This part links a knee brace's thigh cuff to its inner hinge. Heights are along the knee axis from the leg's middle plane; x runs up the thigh.

- Bearing: 40 bore, 52 outside, 7 wide, at heights 58 to 65. This part carries its inner ring.
- Stop ring: 32 diameter, heights 65.6 to 73.4, with a dog reaching down to 58.4. It sits inside this part. An M4 x 10 nylon set screw holds it from behind, at height 69.5, and must shear at radius 16.1.
- Cuff: a 5 mm wall, 200 x 151 oval, centred 6 behind the axis, with its rim at x 97. Two M3 x 16 screws enter it by 8 mm, 68.5 either side of its centre at height 51.1.

The hinge sees 5 N m in use and 8 when the screw shears. Stay within height 85 to clear the other leg. Indoors, 20 a year.

The neck decides this part. At 15 x 7 mm its section modulus is 7 x 15² / 6 = 262 mm³, so 5 N m gives 19 MPa, and about 23 at the R14 blend into the disc. At 8 N m that is 37 MPa. Printed PLA bears about 45 along its layers but only 25 across, so the strut is printed lying on its disc.

The disc is 48 x 7 and its outer face, at height 77, stays closed. A 43 mm shoulder locates the bearing. The boss is 39.7, with twelve ribs up to 40: they centre the ring while epoxy fills the gap, so a printed seat need not be a press fit.

The boss is hollow, 32.4 in diameter, so that the stop ring can turn once its screw shears. That screw sits in a brass insert whose inner end lies just outside the shear plane. Beyond the neck, two arms spread and curve into the cuff's oval, with an M3 hole in each.

The model, in CadQuery:

```python
"""Inner thigh strut. It is drawn with its heights along +z and mirrored at the end, so that in the result they run along -z."""

import math
import cadquery as cq

MID = 77  # middle plane to the outside of each hinge
WALL = 5
STRUT_EDGE = 0.8
THIGH_FROM = 97
THIGH_Y = 6  # the thigh's middle lies behind the knee axis
THIGH_A, THIGH_B, THIGH_END_R = 100, 75.5, 62
THIGH_END_Y = THIGH_A - THIGH_END_R
CROWN_R = (THIGH_END_Y**2 + THIGH_B**2 - THIGH_END_R**2) / (2 * (THIGH_B - THIGH_END_R))
CROWN_Z = THIGH_B - CROWN_R
NECK_TO, FORK_TIP, NECK_BLEND = 32, 16, 14  # the flat part ends here; the tips end this far from the middle plane; radius between neck and disc
DISC_D, DISC_T, THIGH_NECK = 48, 7, 15
THIGH_FORK_EDGE = [(45, 9.8), (54, 14), (64, 21.5), (75, 34), (85, 51), (90, 65), (93.5, 88), (95, 112)]
THIGH_FORK_ROWS = [(NECK_TO, MID, DISC_T, 0), (38, 76.9, 7, 0.2), (45, 76.7, 7, 0.5), (58, 76.4, 6.8, 0.9), (71, 76.1, 5.4, 1), (84, 75.8, 4.7, 1), (THIGH_FROM, THIGH_B, WALL, 1)]  # x, crown, thickness, share of the cuff's curve
THIGH_FORK_HOLE = (51, 5.5, 20.5)  # apex, half width there and at the rim
CUP_RIM = 65
FORK_GRIP = 8  # under the heads of the fork screws
BOLT_HOLE = 3.3
SCREW_DEPTH = 2.8  # of a fork screw's axis under the cuff's outside
THIGH_SCREW_ANGLE = 35
RIM_SWELL = (0.5, 2.5, 10)  # its middle lies so far inside the screw's axis; half thickness, half width
FORK_SWELL = [(0, *RIM_SWELL), (-FORK_GRIP, -0.2, 3.2, 5)]
M3_HEAD_ROOM = 6.4
BEARING_D = 40
BEARING_B = 7
BEARING_Z = CUP_RIM - BEARING_B
SEAT_PLAY, RIBS, RIB_D, LEAD_IN = 0.3, 12, 1.6, 0.5
SHOULDER_D, BOSS_END = 43, BEARING_Z + 0.4
RING_D = 32
RING_PLAY = 0.2
RING_TOP = 73.4
SHEAR_L = 10
SHEAR_SEAT = 21.3
SHEAR_Z = 69.5
SHEAR_INSERT_D = 5
SHEAR_ROOM = 5.6


def polar(r, angle, centre=(0, 0)):
    return (centre[0] + r * math.cos(math.radians(angle)), centre[1] + r * math.sin(math.radians(angle)))


def on_crown(x, angle, depth=0):
    """A place on the thigh cuff's crown: x along the leg, z out of the wall."""
    return cq.Location((x, THIGH_Y, CROWN_Z), (1, 0, 0), -angle) * cq.Location((0, 0, CROWN_R - depth))


THIGH_SCREWS = [on_crown(THIGH_FROM, s * THIGH_SCREW_ANGLE, SCREW_DEPTH) for s in (-1, 1)]


def swells(places, sections):
    """Low, round swells of the wall at the fork screws."""
    ellipses = [
        cq.Wire.makeEllipse(half_width, half_thick, cq.Vector(x, 0, -inward), cq.Vector(1, 0, 0), cq.Vector(0, 1, 0))
        for x, inward, half_thick, half_width in sections
    ]
    pad = cq.Solid.makeLoft(ellipses, True)
    return cq.Workplane("XY").newObject([pad.moved(place) for place in places])


FRONT_END, REAR_END = (THIGH_Y - THIGH_END_Y, 0), (THIGH_Y + THIGH_END_Y, 0)


def thigh_points(inset):
    turn = math.degrees(math.atan2(-CROWN_Z, THIGH_END_Y))
    ends = [turn * k / 4 for k in range(4)]
    crown = [polar(CROWN_R - inset, turn + (180 - 2 * turn) * k / 10, (THIGH_Y, CROWN_Z)) for k in range(11)]
    return [polar(THIGH_END_R - inset, a, REAR_END) for a in ends] + crown + [polar(THIGH_END_R - inset, 180 - a, FRONT_END) for a in ends[::-1]]


def strut(eye_d, neck, edge, rows, hole, points):
    """Neck and fork: flat at the hinge, and curving more and more toward the section of the cuff."""
    flat_to, rim, full = rows[0][0], rows[-1][0], rows[-1][1]
    plan = (
        cq.Workplane("XY", origin=(0, 0, FORK_TIP))
        .moveTo(0, 0)
        .lineTo(0, neck / 2)
        .lineTo(flat_to, neck / 2)
        .spline(edge, tangents=[(1, 0), (edge[-1][0] - edge[-2][0], edge[-1][1] - edge[-2][1])], includeCurrent=True)
        .lineTo(rim, edge[-1][1])
        .lineTo(rim, 0)
        .close()
        .extrude(MID)
        .mirror("XZ", union=True)
    )
    opening = (
        cq.Workplane("XY")
        .polyline([(hole[0], -hole[1]), (rim, -hole[2]), (rim, hole[2]), (hole[0], hole[1])])
        .close()
        .extrude(MID + 1)
        .edges("|Z and <X")
        .fillet(4.5)
    )

    steps = [0.0]
    for a, b in zip(points(0), points(0)[1:]):
        steps.append(steps[-1] + math.dist(a, b))
    sections = []
    for x, crown, thick, share in rows:
        outside, inside = [
            cq.Edge.makeSpline(
                [cq.Vector(x, y, crown - down - share * (full - inset - z)) for y, z in points(inset)],
                parameters=steps,
            )
            for inset, down in ((0, 0), (WALL, thick))
        ]
        rear = cq.Edge.makeLine(outside.startPoint(), inside.startPoint())
        front = cq.Edge.makeLine(outside.endPoint(), inside.endPoint())
        sections.append(cq.Wire.assembleEdges([outside, front, inside, rear]))
    fork = cq.Workplane(obj=cq.Solid.makeLoft(sections)).intersect(plan).cut(opening)

    top, thickness = rows[0][1], rows[0][2]
    hinge = (
        cq.Workplane("XY", origin=(0, 0, top))
        .circle(eye_d / 2)
        .extrude(-thickness)
        .union(cq.Workplane("XY", origin=(0, 0, top)).center(flat_to / 2, 0).rect(flat_to, neck).extrude(-thickness))
        .edges("|Z")
        .edges("<X")
        .fillet(NECK_BLEND)
    )

    # the outer skin's outline is rounded, but not at the rim, at the tips or between neck and fork
    return (
        hinge.union(fork)
        .faces()
        .filter(lambda f: f.Area() > 1000 and f.normalAt().z > 0.9)
        .edges()
        .filter(lambda e: abs(e.Center().x - flat_to) > 0.1 and e.Center().x < rim - 0.1 and e.Center().z > FORK_TIP + 0.1)
        .fillet(STRUT_EDGE)
    )


def fork_holes(places):
    seat = cq.Workplane("YZ", origin=(-FORK_GRIP, 0, 0))
    shank = seat.circle(BOLT_HOLE / 2).extrude(FORK_GRIP + 1)
    head = cq.Workplane("YZ", origin=(-FORK_GRIP, 0, 0)).circle(M3_HEAD_ROOM / 2).extrude(-12)
    screw = shank.union(head).val()
    return cq.Workplane("XY").newObject([screw.moved(place) for place in places])


def seat_ribs(middle, start, end):
    """Round ribs on a bearing's seat; they begin behind its lead-in, on a point."""
    way = math.copysign(1, end - start)
    rib = (
        cq.Workplane("XZ")
        .polyline([(0, start + way * LEAD_IN), (RIB_D / 4, start + way * LEAD_IN), (RIB_D / 2, start + 3 * way * LEAD_IN), (RIB_D / 2, end), (0, end)])
        .close()
        .revolve(360, (0, 0), (0, 1))
        .val()
    )
    return cq.Workplane("XY").polarArray(middle, 180 / RIBS, 360, RIBS).eachpoint(lambda place: rib.moved(place))


def thigh_strut():
    shoulder = cq.Workplane("XY", origin=(0, 0, CUP_RIM)).circle(SHOULDER_D / 2).extrude(MID - DISC_T - CUP_RIM)
    boss = (
        cq.Workplane("XY", origin=(0, 0, BOSS_END))
        .circle((BEARING_D - SEAT_PLAY) / 2)
        .extrude(CUP_RIM - BOSS_END)
        .faces("<Z")
        .edges()
        .chamfer(LEAD_IN)
    )
    ring_r = RING_D / 2 + RING_PLAY
    ring_seat = (
        cq.Workplane("XZ")
        .polyline([(0, BOSS_END), (ring_r + LEAD_IN, BOSS_END), (ring_r, BOSS_END + LEAD_IN), (ring_r, RING_TOP), (0, RING_TOP)])
        .close()
        .revolve(360, (0, 0), (0, 1))
    )
    shear_room = cq.Workplane("XZ", origin=(0, SHEAR_SEAT, SHEAR_Z)).circle(SHEAR_ROOM / 2).extrude(-DISC_T)
    shear_insert = cq.Workplane("XZ", origin=(0, SHEAR_SEAT, SHEAR_Z)).circle(SHEAR_INSERT_D / 2).extrude(SHEAR_L)
    return (
        strut(DISC_D, THIGH_NECK, THIGH_FORK_EDGE, THIGH_FORK_ROWS, THIGH_FORK_HOLE, thigh_points)
        .union(swells(THIGH_SCREWS, FORK_SWELL))
        .cut(fork_holes(THIGH_SCREWS))
        .union(shoulder)
        .union(boss)
        .union(seat_ribs((BEARING_D - RIB_D) / 2, BOSS_END, CUP_RIM))
        .cut(ring_seat)
        .cut(shear_room)
        .cut(shear_insert)
    )


result = thigh_strut().mirror("XY")
```
